- Joins a propeller duct to the end cap of a motor pod, and keeps two shaft seals from working out of the cap.
- Datum: the cap's flat outer face, with distances outward along the shaft.
- Cap: flat to 30 mm across, with a nose 16 mm across and 5 mm high. The seals, 12 mm across, end flush with the nose. Four M2.5 tapped holes lie 10.8 mm from the axis.
- Shaft: 4 mm across. A turning collar, 12 mm across, starts at 8 mm.
- Duct: bore 59.6 mm, from -1 to 8 mm, with three M2 screws pointing inward at 3.5 mm, 120° apart.
- All the propeller's water passes between cap and duct.
- The vehicle may be laid down on one duct: 65 N sideways, at worst on its far rim, 44 mm out.
- Sea water; 400 a year.

The water wants as little metal as possible in its way, so three thin arms run from a hub to the duct, one for each screw. The piece starts as a turned disc of 6061; the arms are milled out and it is anodised.

The arms are 2.4 mm wide and 7 mm deep along the flow. If one arm took all 65 N across its width, its root would see 65 x 15 / 6.7 = 145 MPa. At the duct's far rim the load adds roughly 40, still under the yield of 276. At the duct each arm widens to 4.6 mm, for an M2 thread 5 mm deep.

The hub is 29 mm across, to hold four countersunk screws. Its pocket is 5.3 mm deep over the 5 mm nose, so the hub seats on the flat face round its screws, with a 1.7 mm floor 0.3 mm above the seals. The top, at 7 mm, stays 1 mm from the turning collar.

CAD program (FreeCAD, mm):

```python
"""Duct spider. z runs outward along the shaft; the cap's flat outer face, the brief's datum, lies at z = 72."""

import math
import FreeCAD as App
import Part
from FreeCAD import Vector

LEAD = 0.5  # each countersink's cone is cut from this far above the face
PLAY = 0.1  # on the diameter, round the cap's nose and in the duct's bore
COARSE = {2: 0.4, 2.5: 0.45, 3: 0.5, 4: 0.7, 6: 1.0}  # ISO 261 pitches
CLEAR = {2: 2.4, 2.5: 2.9, 3: 3.4, 4: 4.5, 6: 6.6}  # ISO 273 clearance holes
SUNK_HEAD = 2.24  # ISO 10642 head, in diameters
GLAND_CAP_TOP = 72
NOSE_D = 16
NOSE_TOP = 77
SPIDER_HUB_D = 29
SPIDER_T = 7
SPIDER_EYE_D = 7
SPIDER_SCREW_R = 10.8
NOSE_RELIEF = 0.3  # over the cap's nose and its seals, so that the spider seats only on the face round its screws
SPIDER_POCKET_TOP = NOSE_TOP + NOSE_RELIEF
ARM_W, ARM_PAD_W, ARM_PAD_L, ARM_ROOT_R, ARM_TAP_L = 2.4, 4.6, 7.5, 3, 5
DUCT_SEAT_D = 59.6
DUCT_SCREW_Z = GLAND_CAP_TOP + SPIDER_T / 2


def minor(d, pitch):
    """Bore for a female thread."""
    return d - pitch


def rod(d, z0, z1):
    return Part.makeCylinder(d / 2, z1 - z0, Vector(0, 0, z0))


def polar(shape, count):
    """Copies of a shape, evenly spaced round the z axis."""
    return [shape.rotated(Vector(0, 0, 0), Vector(0, 0, 1), i * 360 / count) for i in range(count)]


def tap_drill_depth(d, length):
    return length + 3 * COARSE[d]


def tapped(d, length):
    """The cutter for a blind tapped hole down from the origin."""
    return rod(d, -length, 1).fuse(rod(minor(d, COARSE[d]), -tap_drill_depth(d, length), 0))


def sunk(d, length):
    """The cutter for a clearance hole for a countersunk screw whose top lies at the origin."""
    height = (SUNK_HEAD - 1) * d / 2 + LEAD
    head = Part.makeCone(d / 2, SUNK_HEAD * d / 2 + LEAD, height, Vector(0, 0, LEAD - height))
    return rod(CLEAR[d], -length, 0).fuse(head)


def spider_blank():
    reach = (DUCT_SEAT_D - PLAY) / 2
    pad = reach - ARM_PAD_L
    tip = math.sqrt(reach**2 - (ARM_PAD_W / 2) ** 2)
    half = [(0, ARM_W / 2), (pad - 3, ARM_W / 2), (pad, ARM_PAD_W / 2), (tip, ARM_PAD_W / 2)]
    points = [Vector(x, y, GLAND_CAP_TOP) for x, y in half[::-1] + [(x, -y) for x, y in half]]
    end = Part.Arc(points[-1], Vector(reach, 0, GLAND_CAP_TOP), points[0]).toShape()
    outline = Part.Wire(Part.makePolygon(points).Edges + [end])
    arm = Part.Face(outline).extrude(Vector(0, 0, SPIDER_T))

    hub = rod(SPIDER_HUB_D, GLAND_CAP_TOP, GLAND_CAP_TOP + SPIDER_T)
    blank = hub.multiFuse(polar(arm, 3)).removeSplitter()

    # upright edges at the arms' roots and where the arms start to widen
    corners = []
    for e in blank.Edges:
        c = e.CenterOfMass
        if abs(c.z - DUCT_SCREW_Z) < 0.01 and math.hypot(c.x, c.y) < pad - 1:
            corners.append(e)
    return blank.makeFillet(ARM_ROOT_R, corners)


top = GLAND_CAP_TOP + SPIDER_T
spider = spider_blank()
spider = spider.cut(rod(NOSE_D + PLAY, GLAND_CAP_TOP, SPIDER_POCKET_TOP))
spider = spider.cut(rod(SPIDER_EYE_D, GLAND_CAP_TOP, top))

screw = sunk(2.5, SPIDER_T)
screw.translate(Vector(SPIDER_SCREW_R, 0, top))
for hole in polar(screw, 4):
    spider = spider.cut(hole)

tap = tapped(2, ARM_TAP_L)
tap.Placement = App.Placement(
    Vector((DUCT_SEAT_D - PLAY) / 2, 0, DUCT_SCREW_Z),
    App.Rotation(Vector(0, 1, 0), 90),
)
for hole in polar(tap, 3):
    spider = spider.cut(hole)

result = spider
Part.show(result)
```
